Each side of a gantry carriage is a folded steel angle, and its open ends must be closed by something that can strike the runway's end buffers. Seen from the end and measured from the outer top corner, the angle has a leg 145 mm deep, a top flange 100 mm wide, 5 mm of wall and a 10 mm outer corner radius. The 50 mm buffer meets the closure 60 mm in and 65 mm down, with up to 4 kN. The carriage works in a damp hall, and 80 closures are needed a year.

The buffer hits the open part of the angle, away from both walls, so this is a striking plate as well as a cover. I cut it by laser from S235, which welds to the angle and takes the same paint.

For thickness I let the leg alone carry the blow: 4 kN x 55 mm = 220 N m across a section 145 mm wide. At 10 mm that is about 91 MPa. At the angle's own 5 mm it would be four times as much, over 360 MPa, and the plate would bend.

The outline follows the angle, 145 x 100 mm, with the same 10 mm radius at the top corner so that the weld runs on round the fold. The lower corners are rounded by 10 mm at the leg and 20 mm at the free side. The leg itself ends square, so its corner stands out about 4 mm past the 10 mm round; after welding it must be ground flush with the plate, before painting.

The model, in build123d:

```python
"""Side cap."""

from build123d import *

SIDE_Z = (3505, 3650)
SIDE_FLANGE = 100
SIDE_T = 5
SIDE_CAP_T = 10


def outline(*corners):
    """A face through (x, y) or (x, y, radius)."""
    with BuildSketch() as face:
        with BuildLine():
            Polyline(*[c[:2] for c in corners], close=True)
        make_face()
        for x, y, radius in (c for c in corners if len(c) == 3):
            fillet(face.vertices().sort_by_distance((x, y, 0))[0], radius)
    return Face(face.face().outer_wire()) if face.face().normal_at().Z > 0 else -face.face()


deep = SIDE_Z[1] - SIDE_Z[0]
with BuildPart() as plate:
    extrude(outline((0, -deep, 10), (SIDE_FLANGE, -deep, 20), (SIDE_FLANGE, 0), (0, 0, 2 * SIDE_T)), SIDE_CAP_T / 2, both=True)

result = plate.part
```
